This cover closes the left front corner of a cleaning robot, between its front band and its water tank. It takes knocks from pallets and must come off for service. y is from the nose, z from the floor, x from the centreline.

- Front edge, along the band: y 78 at z 318 (a corner at y 72, rounded to R 420), y 122 at z 620, y 170 at z 840; x 178 to 213
- Rear edge, along the tank: y 259 at z 336 (a corner at y 252, rounded to R 110), y 311 at z 620, y 378 at z 863; the tank's side is at x 299, leaning in 3° above z 440
- Below, a side skirt's top edge climbs 16.4° through y 305, z 238; above, another cover follows
- In front of y 138 the cover ends at z 222, over the slot that a laser scanner looks out of
- Four threaded pillars end at x 295, 285, 280 and 275, at (y, z) 263/246, 234/448, 282/645 and 329/812
- A separate hatch fills the opening (166, 484), (250, 498), (279, 615), (196, 603) for topping up detergent

300 a year.

The cover is a large, shallow, curved skin, needed 300 times a year. Vacuum forming suits that: one single-sided tool, coloured ABS sheet, and 3 mm of wall after the draw. Colour through the sheet keeps scratches from showing.

Across its width the skin runs on a parabola from the front band out to the tank, and ends 5.4 to 7.3 mm proud of the tank's side. The double curve stiffens it between the four screws, and it has no undercut toward the side, so it lifts straight off the tool.

Each screw sits in a conical recess whose floor lands on its pillar. The heads lie below the surface, where a pallet cannot catch them, and the 45° walls release from the tool. Outline, hatch opening and 5.5 mm holes are routed and drilled on one nest afterwards, because the formed edge itself is not accurate. The upper edge keeps half of a 1.5 mm seam.

The model, in CadQuery:

```python
"""Left lower corner. The solid lies as on its tool: its x, y and z are the robot's y, z and x."""

import math
import cadquery as cq

CLEAR = {3: 3.4, 4: 4.5, 5: 5.5, 6: 6.6, 8: 9}  # clearance holes
WALL = 3  # formed covers, after the draw
GAP = 1.5  # width of a seam
DIMPLE_R, DIMPLE_SLOPE = 5.5, 45  # floor and wall of a screw's recess
EDGE_R = 5  # formed edges, outside
BELT_AT, BELT_RISE = (305, 238), 16.4  # the skirt's top line climbs rearward
CREASE = [(94, 190), (72, 318, 420), (121, 620, 3000), (170, 840, 0), (221, 1069.5, 160), (560, 1113)]  # where the grey corners meet the dark band
SHOULDER = [(150, 226, 6, 95), (222, 213, 6, 115), (300, 196, 6, 160), (370, 182, 6, 185), (420, 178, 6, 190), (620, 192, 6, 200), (840, 211, 7, 200), (1000, 219, 9, 170), (1140, 224, 16, 170)]
CORNER_EDGE = [(305, 240), (252, 336, 110), (311, 620), (378, 863), (409, 966, 60), (447, 978)]  # along the tanks
CORNER_SEAM = [(170, 840), (378, 863)]
SLOT_TOP, SLOT_BACK = 222, 138  # the lidar slot over the bumper
CORNER_SCREWS = [(263, 246, 75), (234, 448, 60), (282, 645, 55), (329, 812, 50), (348, 876, 50), (418, 990, 35)]  # y, z, pillar
HATCH = [(166, 484, 6), (250, 498, 6), (279, 615, 12), (196, 603, 12)]
TANK_HALF, TANK_KNEE, TANK_LEAN = 299, 440, 3  # upright below the knee, leaning in above it
THIN = 3
RAIL_X = 220  # outer face of the side plates
TOWER_LOW = 330
SHIM = 2  # packing between the side plates and the tower, the frame that carries all pillars above TOWER_LOW
TOWER_X = RAIL_X + SHIM  # inner face of its cheeks


def sin(a):
    return math.sin(math.radians(a))


def tan(a):
    return math.tan(math.radians(a))


def between(rows, at, column=1, key=0):
    """A column of a table, read on straight lines between its rows."""
    k = min(max(sum(r[key] <= at for r in rows), 1), len(rows) - 1)
    a, b = rows[k - 1], rows[k]
    return a[column] + (b[column] - a[column]) * (at - a[key]) / (b[key] - a[key])


def rising(at, rise, y):
    return at[1] + (y - at[0]) * tan(rise)


def outline(points, low=0):
    """Lines and corner arcs at the height low, not yet closed."""
    at = [cq.Vector(p[0], p[1]) for p in points]
    line = cq.Workplane("XY", origin=(0, 0, low))
    for k, p in enumerate(points):
        r = p[2] if len(p) > 2 else 0
        start = at[k]
        if r:
            a, b = (at[k - 1] - at[k]).normalized(), (at[(k + 1) % len(at)] - at[k]).normalized()
            half = math.degrees(a.getAngle(b)) / 2
            start = at[k] + a * (r / tan(half))
            middle = at[k] + (a + b).normalized() * (r / sin(half) - r)
            end = at[k] + b * (r / tan(half))
        line = line.lineTo(start.x, start.y) if k else line.moveTo(start.x, start.y)
        if r:
            line = line.threePointArc((middle.x, middle.y), (end.x, end.y))
    return line


def prism(points, low, high):
    return outline(points, low).close().extrude(high - low)


def dimple(at, inset):
    """A screw's recess with its floor at the point given; inset gives the hollow in the tool."""
    r = DIMPLE_R + inset * tan(DIMPLE_SLOPE / 2)
    place = cq.Location(cq.Vector(at[0], at[1], at[2] - inset), cq.Vector(0, 0, 1), 90)
    return cq.Solid.makeCone(r, r + 30 / tan(DIMPLE_SLOPE), 30).moved(place)


def tank_side(z):
    return TANK_HALF - max(z - TANK_KNEE, 0) * tan(TANK_LEAN)


def belt(y):
    return rising(BELT_AT, BELT_RISE, y)


def crease_line():
    spots = [edge.positionAt(k / 16) for edge in outline(CREASE).wire().edges().vals() for k in range(17)]
    return sorted({(round(p.x, 3), round(p.y, 3)) for p in spots}, key=lambda p: p[1])


CREASE_LINE = crease_line()


def corner_x(y, z):
    """Half the robot's width on a front corner: a parabola from the crease to the tank's side."""
    runs = []
    for (ay, az), (by, bz) in zip(CREASE_LINE, CREASE_LINE[1:]):
        t = min(max(((y - ay) * (by - ay) + (z - az) * (bz - az)) / ((by - ay) ** 2 + (bz - az) ** 2), 0), 1)
        runs.append(math.copysign(math.hypot(y - ay - t * (by - ay), z - az - t * (bz - az)), (y - ay) * (bz - az) - (z - az) * (by - ay)))
    crease, proud, run = (between(SHOULDER, z, k) for k in (1, 2, 3))
    t, full = min(min(runs, key=abs) / run, 1), tank_side(z) + proud
    return full - (full - crease) * ((1 - t) ** 2 if t > 0 else 1 - 2 * t)


def corner_skin(inset):
    def x(y, z, step=8):
        slopes = [(corner_x(y + a, z + b) - corner_x(y - a, z - b)) / (2 * step) for a, b in ((step, 0), (0, step))]
        return corner_x(y, z) - inset * math.hypot(1, *slopes)

    ys, sections = range(40, 491, 30), []
    for z in range(160, 1141, 35):
        ends = [cq.Vector(y, z, -60 - inset) for y in (ys[-1], ys[0])]
        curve = cq.Edge.makeSpline([cq.Vector(y, z, x(y, z)) for y in ys], parameters=list(range(len(ys))))
        back = cq.Wire.makePolygon([curve.endPoint(), *ends, curve.startPoint()])
        sections.append(cq.Wire.assembleEdges([curve, *back.Edges()]))
    return cq.Solid.makeLoft(sections)


def corner_seats():
    """The floors of the six recesses in the left corner panels."""
    return [(y, z, (TOWER_X + THIN if z > TOWER_LOW else RAIL_X) + pillar + WALL) for y, z, pillar in CORNER_SCREWS]


def corner_form(inset):
    form = cq.Workplane(obj=corner_skin(inset))
    for seat in corner_seats():
        form = form.cut(cq.Workplane(obj=dimple(seat, inset)))
    return form.faces("%CONE").edges("not(%LINE or %CIRCLE)").fillet(EDGE_R - inset)


seam = [(y, z - GAP / 2) for y, z in CORNER_SEAM]
keep = [
    (between(CREASE, SLOT_TOP, 0, 1), SLOT_TOP),
    *CREASE[1:3],
    *seam,
    *CORNER_EDGE[2:0:-1],
    (BELT_AT[0], BELT_AT[1] + 2),
    (SLOT_BACK, belt(SLOT_BACK) + 2),
    (SLOT_BACK, SLOT_TOP, 6),
]

holes = (
    cq.Workplane("XY")
    .pushPoints([(x, y, z - WALL - 3) for x, y, z in corner_seats()[:4]])
    .cylinder(WALL + 6, CLEAR[5] / 2, centered=(True, True, False))
)

result = (
    corner_form(0)
    .intersect(prism(keep, 100, 1500))
    .cut(corner_form(WALL))
    .cut(prism(HATCH, 150, 650))
    .cut(holes)
)
```
